Needed: the vehicle-side plate of a small climbing arm, in which two wheels turn and a track runs round them. Measure from the pivot axis and from the track's middle plane, inward toward the vehicle.

- Both wheels have hubs on this side, 41.5 mm apart, and turn in the plate. The hubs taper evenly from 7 mm across at the disc to 6.6 mm at 10.4 mm. The tip hub ends at 10.8 mm. The pivot hub runs on to 15 mm and must pass through. The discs end at 0.8 mm.
- Wheel rims reach 6 mm inward. The track's inside radii are 9.1 mm (pivot) and 15.3 mm (tip).
- A vehicle frame plate stands at 14.2 mm, and the arm swings past it full circle.
- The outer plate ends in two posts, about 5.6 mm across, with faces at 5.8 mm, 17.5 mm from the pivot and 5 mm either side of the centreline. Each takes a 3 x 8 tapping screw, whose head is 5.7 mm across and 2.5 mm high.
- Knocks of 20 N; indoors. 60,000 a year.

The plate's face lies at 10.4 mm, 3.8 mm clear of the frame plate. Screw heads standing on it would leave only 1.3 mm for the arm to swing past, so they sink. Wells 6.3 mm wide go 3 mm deep into the face and hide the 2.5 mm heads.

Under each head 1.6 mm of ABS is clamped against the post. On the other side a socket 5.7 mm across and 1.2 mm deep locates the post, so the two plates line up before the screws are tight and the bearings stay true. An 8 mm screw keeps 6.4 mm for its thread.

The bearings are long sleeves that run to 0.2 mm short of each wheel's disc, with 0.2 mm of play on the hubs. The pivot's starts at the face, the tip's in a recess 0.6 mm deep. Both are open: the pivot hub passes through, and the tip hub ends 0.4 mm proud of the face. The plate is injection moulded, with the wells formed from the vehicle's side and the sleeves from the wheels' side.

The part in OpenSCAD (millimetres):

```openscad
// Inner arm plate. The pivot is at x = 0 and the tip at -x; z points away from the vehicle, so sizes measured inward are negative.

$fn = 96;
eps = 0.01;

ROUND_DRAFT = 1;
ROUND_LEAN = tan(ROUND_DRAFT);
ARM_LENGTH = 41.5;
CLEAR_D = 3.2;
HEAD_ROOM_D = 6.3;
DISC_T = 1.6;
HUB_D = 7;
RUN = 0.2;  // play on the diameter of a moulded bearing
TIP_R = 12.3;
ROOT_R = 8.4;
PLATE_T = 2.2;
EDGE_R = 1.4;
INNER_FACE = -10.4;
ARM_SCREWS = [[-17.5, 5], [-17.5, -5]];
ARM_SCREW_SEAT = -7.4;
POST_END = -5.8;
POST_D = 6;
SOCKET_DEPTH = 1.2;
SOCKET_LEAD_IN = 0.3;
END_PLAY = 0.2;

back = INNER_FACE + PLATE_T;
thrust = -(DISC_T / 2 + END_PLAY);

// A drafted round boss, or a drafted bore, d across at z = 0; it starts eps below.
module boss(d, height) {
    translate([0, 0, -eps])
        cylinder(h = height + eps, r1 = d / 2 + eps * ROUND_LEAN, r2 = d / 2 - height * ROUND_LEAN);
}

// A disc as thick as the plate, with its inner edge rounded.
module rounded_disc(r) {
    rotate_extrude()
        polygon([
            [0, PLATE_T],
            [r, PLATE_T],
            for (a = [0 : -5 : -90]) [r - EDGE_R + EDGE_R * cos(a), EDGE_R + EDGE_R * sin(a)],
            [0, 0]
        ]);
}

// The plate round two circles.
module teardrop_plate() {
    translate([0, 0, INNER_FACE])
        hull() {
            translate([-ARM_LENGTH, 0, 0]) rounded_disc(TIP_R);
            rounded_disc(ROOT_R);
        }
}

// The bore of a bearing sleeve, with a chamfer at its mouth.
module bearing_bore() {
    mouth_r = HUB_D / 2 + 0.4;
    translate([0, 0, thrust]) {
        mirror([0, 0, 1]) boss(HUB_D + RUN, thrust - INNER_FACE + eps);
        translate([0, 0, -mouth_r]) cylinder(h = mouth_r + eps, r1 = 0, r2 = mouth_r + eps);
    }
}

// Socket for the outer plate's post.
module post_socket() {
    r = (POST_D - 0.3) / 2;
    translate([0, 0, POST_END])
        rotate_extrude()
            polygon([
                [0, 0],
                [r, 0],
                [r, SOCKET_DEPTH - SOCKET_LEAD_IN],
                [r + SOCKET_LEAD_IN + eps, SOCKET_DEPTH + eps],
                [0, SOCKET_DEPTH + eps]
            ]);
}

// A teardrop plate with a rounded edge, and a bearing sleeve at each end that reaches in to the sprocket's disc.
difference() {
    union() {
        teardrop_plate();
        for (x = [-ARM_LENGTH, 0])
            translate([x, 0, back]) boss(HUB_D + 3.2, thrust - back);
        for (at = ARM_SCREWS)
            translate([at[0], at[1], back]) boss(8.8, POST_END + SOCKET_DEPTH - back);
    }

    for (x = [-ARM_LENGTH, 0])
        translate([x, 0, 0]) bearing_bore();
    translate([-ARM_LENGTH, 0, INNER_FACE - eps]) cylinder(h = 0.6 + eps, d = 10);

    for (at = ARM_SCREWS)
        translate([at[0], at[1], 0]) {
            post_socket();
            translate([0, 0, INNER_FACE]) boss(HEAD_ROOM_D, ARM_SCREW_SEAT - INNER_FACE);
            translate([0, 0, ARM_SCREW_SEAT - eps])
                cylinder(h = POST_END - ARM_SCREW_SEAT + 2 * eps, d = CLEAR_D);
        }
}
```
